- Supports one end of a chain pinion's shaft in a 15 mm steel cheek.
- Datum: the shaft's axis and the cheek's outer face.
- Cheek: bored 90 mm on the axis. There is at least 120 mm of flat face around the axis, which can be tapped.
- Bearing: 2207-2RS, self-aligning, 35 × 72 × 23. Its inner end lies 8 mm inside the cheek's outer face. The inner ring is tight on the shaft.
- At half of the places the 35 mm shaft runs on outward through the housing to a coupling.
- A guard plate stands 48 mm outside the cheek there.
- Radial load 4 kN: one chain takes the whole 8 kN push, shared by two bearings. The shaft turns at 6 rpm.
- Screw heads should not stand out where sleeves can catch.
- 40 are needed each year.

The bearing must sit true to the cheek's bore. So the spigot, 89.95 across and 8 long, and the bearing seat are turned in one chucking from S355 bar. A casting would need a pattern that 40 a year don't repay.

Only the inner ring turns with the load standing still, so the outer ring can have a sliding H7 seat of 72. The seat is 23.5 deep for a 23 mm bearing and ends at a shoulder with a 64 mm opening. The opening's edge is chamfered by 1 mm, which leaves a flat 3 mm wide all round to hold the ring, and the shaft passes through freely. Round the seat the spigot still has 9 mm of wall.

The flange is 150 across and stands 42 out, 6 short of the guard. Its outer end is recessed to 126 diameter, 20 deep. Four M8 × 35 screws on a 108 circle sit at the bottom of this recess, with their 8 mm heads well below the rim, and reach 13 mm into the cheek.

CAD program (CadQuery, mm):

```python
"""Bearing housing. z is the shaft's axis and points outward; z = 0 is the spigot's inner end, 8 mm inside the cheek's outer face."""

import cadquery as cq

CLEAR = {3: 3.4, 4: 4.5, 5: 5.5, 6: 6.6, 8: 9, 10: 11, 12: 13.5, 16: 17.5}
LEAD_IN = 1
HOUSING, HOUSING_BORE, HOUSING_PCD = [(89.95, 8), (150, 42)], [(72.01, 23.5), (64, 6.5), (126, 20)], 108  # H7 seat for a 2207


def length_of(steps):
    return sum(length for _, length in steps)


def make_bearing_housing():
    spigot, flange = [d / 2 for d, _ in HOUSING]
    seat, shoulder, recess = [d / 2 for d, _ in HOUSING_BORE]
    top = length_of(HOUSING)
    flange_z = length_of(HOUSING[:1])
    shoulder_z, recess_z = length_of(HOUSING_BORE[:1]), length_of(HOUSING_BORE[:2])

    # (radius, z), with a lead-in on each edge that stands out
    outside = [
        (spigot - LEAD_IN, 0),
        (spigot, LEAD_IN),
        (spigot, flange_z),
        (flange - LEAD_IN, flange_z),
        (flange, flange_z + LEAD_IN),
        (flange, top - LEAD_IN),
        (flange - LEAD_IN, top),
    ]
    inside = [
        (seat + LEAD_IN, 0),
        (seat, LEAD_IN),
        (seat, shoulder_z),
        (shoulder + LEAD_IN, shoulder_z),
        (shoulder, shoulder_z + LEAD_IN),
        (shoulder, recess_z - LEAD_IN),
        (shoulder + LEAD_IN, recess_z),
        (recess, recess_z),
        (recess, top - LEAD_IN),
        (recess + LEAD_IN, top),
    ]
    housing = cq.Workplane("XZ").polyline(outside + inside[::-1]).close().revolve(360, (0, 0), (0, 1))
    holes = cq.Workplane("XY").polarArray(HOUSING_PCD / 2, 45, 360, 4).circle(CLEAR[8] / 2).extrude(top)
    return housing.cut(holes)


result = make_bearing_housing()
```
